In our drone a lift-out spray tank stands just ahead of a lift-out battery. We need a partition that guides the battery as it drops in and keeps it off the tank.

Take the battery's front face, midway between the beams and level with their tops, as datum. The tank's rear face is 8.5 mm ahead. The battery is 242 mm wide and reaches from 192 mm below to 108 mm above. The beams are 30 mm wide, with inner faces at ±128 mm. A 2 mm sheet lip already lies on them, held by M5 bolts at ±149 mm, 13.5 mm behind the datum; use these bolts.

A cover lies over the beams with its underside 38.5 mm above their tops. Its opening for the battery is 252 mm wide. The battery leans on the partition with up to 50 N when the machine stands on a slope. Expect wet spray. Quantity: 2,000 a year.

There are only 8.5 mm between tank and battery, so the partition is a single 2 mm sheet of 5052-H32, laser cut and bent. It stands 0.5 mm from the battery and 6 mm from the tank.

The plate is 244 mm wide where it passes between the beams. It reaches 87 mm below their tops and 79 mm above, so the battery is guided on both sides of the fixing. Its top corners slope in, and it rises through the cover's opening with 4 mm to spare on each side.

Two ears pass over the beams, 1.5 mm under the cover, and bend back into 26 mm wide feet on the existing bolts. A notch beside each foot frees the bend. With 50 N at the battery's middle, 45 mm below the feet, the bends see about 65 MPa, well under the alloy's yield.

Twelve 52 × 20 mm slots save about 60 g.

The model, in CadQuery:

```python
"""Divider. The brief's datum lies at x = 0, y = 116.5, z = 17; +y points from the tank to the battery, and z up."""

import cadquery as cq

CLEAR = {3: 3.4, 4: 4.5, 5: 5.5, 6: 6.6}  # clearance holes
BEAM_X = 143
BEAM_W = 30
BEAM_H = 50
FLOOR = -33
BEAM_TOP = FLOOR + BEAM_H
BOLT_X = 149  # off centre, to leave a cable way in the beam
TRAY_BOLT_Y = 130
REAR_TOP = 58
SHEET, BEND_R = 2, 2
TRAY_HALF = 122
DIVIDER_Y, DIVIDER_Z, DIVIDER_TAB = 114, (-70, 96), 138


def whole(half):
    """A symmetric outline, anticlockwise, from its right half."""
    return [*half, *[(-x, y) for x, y in reversed(half)]]


DIVIDER_FOOT = BEAM_TOP + SHEET
DIVIDER_BEND = DIVIDER_FOOT + SHEET + BEND_R
DIVIDER_EAR = (BEAM_X - 11, BEAM_X + BEAM_W / 2)

# The upright part of the divider, in x and z.
plate = (
    cq.Workplane("XZ", origin=(0, DIVIDER_Y, 0))
    .polyline(whole([(TRAY_HALF - 10, DIVIDER_Z[0]), (TRAY_HALF, DIVIDER_Z[0] + 10), (TRAY_HALF, DIVIDER_BEND + 10), (DIVIDER_EAR[0], DIVIDER_BEND + 10),
                     (DIVIDER_EAR[0], DIVIDER_BEND), (DIVIDER_EAR[1], DIVIDER_BEND), (DIVIDER_EAR[1], REAR_TOP - 4), (TRAY_HALF, REAR_TOP - 4),
                     (TRAY_HALF - 20, DIVIDER_Z[1])]))
    .close()
    .center(0, sum(DIVIDER_Z) / 2)
    .rarray(68, 38, 3, 4)
    .slot2D(52, 20)
    .extrude(-SHEET)
)

# Bent ear, in y and z
bend_y = DIVIDER_Y + SHEET + BEND_R
ear = (
    cq.Workplane("YZ", origin=(DIVIDER_EAR[0], 0, 0))
    .moveTo(DIVIDER_Y, DIVIDER_BEND + 1)
    .lineTo(DIVIDER_Y, DIVIDER_BEND)
    .tangentArcPoint((bend_y, DIVIDER_FOOT), relative=False)
    .lineTo(DIVIDER_TAB, DIVIDER_FOOT)
    .lineTo(DIVIDER_TAB, DIVIDER_FOOT + SHEET)
    .lineTo(bend_y, DIVIDER_FOOT + SHEET)
    .tangentArcPoint((DIVIDER_Y + SHEET, DIVIDER_BEND), relative=False)
    .lineTo(DIVIDER_Y + SHEET, DIVIDER_BEND + 1)
    .close()
    .extrude(DIVIDER_EAR[1] - DIVIDER_EAR[0])
)
plate = plate.union(ear).union(ear.mirror("YZ"))

bolt_holes = (
    cq.Workplane("XY", origin=(0, 0, DIVIDER_FOOT - 1))
    .pushPoints([(BOLT_X, TRAY_BOLT_Y), (-BOLT_X, TRAY_BOLT_Y)])
    .circle(CLEAR[5] / 2)
    .extrude(SHEET + 2)
)

result = plate.cut(bolt_holes)
```
